- A ledge on the side wall of a cable bay. Each bay has a pair at two heights: the lower pair carries the plates that the cables pass through, the upper pair a rail for the cable clamps.
- Datum: the wall's two round seats, 16 mm across and 203 mm apart front to back, each with a 5 mm hole.
- The carried parts lie level, 15 mm above the seats' centres.
- Their fixing points are 18 mm in from the seats' plane and 75.5 mm either side of the middle. The lower plates are held by 6.3 mm tapping screws, the upper rail, at the rear only, by 4.8 mm blind rivets.
- Room: the cables come within 39 mm of the seats' plane.
- Load: the plates' weight, or the rail with three cables up to 36 mm thick.
- One piece should fit both walls and both heights.
- Indoors. 7,200 a year.

With 7,200 a year of one small piece, a stamping die pays, and it punches and bends the angle from 2 mm strip. The strip is galvanised, so no coating step follows.

The section is a plain 30 × 30 mm angle, 240 mm long. The upright leg lies on the wall's two seats. The ledge reaches 30 mm inward, which leaves 9 mm to the nearest cable.

All holes are 5 mm. In the ledge that size serves as the pilot for a 6.3 mm tapping screw and equally takes a 4.8 mm rivet, so the lower and upper runners need not differ.

The holes are symmetrical about the middle, 101.5 mm out in the upright leg and 75.5 mm out in the ledge. Turned end for end, the piece fits the opposite wall, and one die covers all twelve places in a unit.

The part in OpenSCAD (millimetres):

```openscad
// Runner.

$fn = 96;
eps = 0.01;

SHEET = 2;  // most panels, bent to an inside radius of one thickness
RIVET_HOLE = 5;
CELL_W = 330;
DIMPLE_H = 4;
RUNNER_Y = [224, 427];
RUNNER_LEG = 30;
DECK_X = 141;  // holes in the runners' ledges
DECK_Y = [250, 401];

CELL_INNER = CELL_W / 2 - SHEET - DIMPLE_H;  // from a compartment's middle to the dimples' seats
RUNNER_MID = (RUNNER_Y[0] + RUNNER_Y[1]) / 2;

half = 120;
leg = RUNNER_LEG / 2;

function arc(centre, r, from, to, steps = $fn / 4) =
    [for (i = [0:steps])
        let (a = from + (to - from) * i / steps)
        centre + r * [cos(a), sin(a)]];

// The section of the bent sheet, in x and z.
module folded() {
    bend = [-2 * SHEET, leg - 2 * SHEET];
    polygon(concat(
        [[0, -leg]],
        arc(bend, 2 * SHEET, 0, 90),
        [[-RUNNER_LEG, leg], [-RUNNER_LEG, leg - SHEET]],
        arc(bend, SHEET, 90, 0),
        [[-SHEET, -leg]]
    ));
}

module rivet_hole() {
    cylinder(d = RIVET_HOLE, h = SHEET + 2 * eps, center = true);
}

difference() {
    rotate([90, 0, 0])
        linear_extrude(2 * half, center = true)
            folded();

    for (y = RUNNER_Y)
        translate([-SHEET / 2, y - RUNNER_MID, 0])
            rotate([0, 90, 0])
                rivet_hole();

    for (y = DECK_Y)
        translate([DECK_X - CELL_INNER, y - RUNNER_MID, leg - SHEET / 2])
            rivet_hole();
}
```
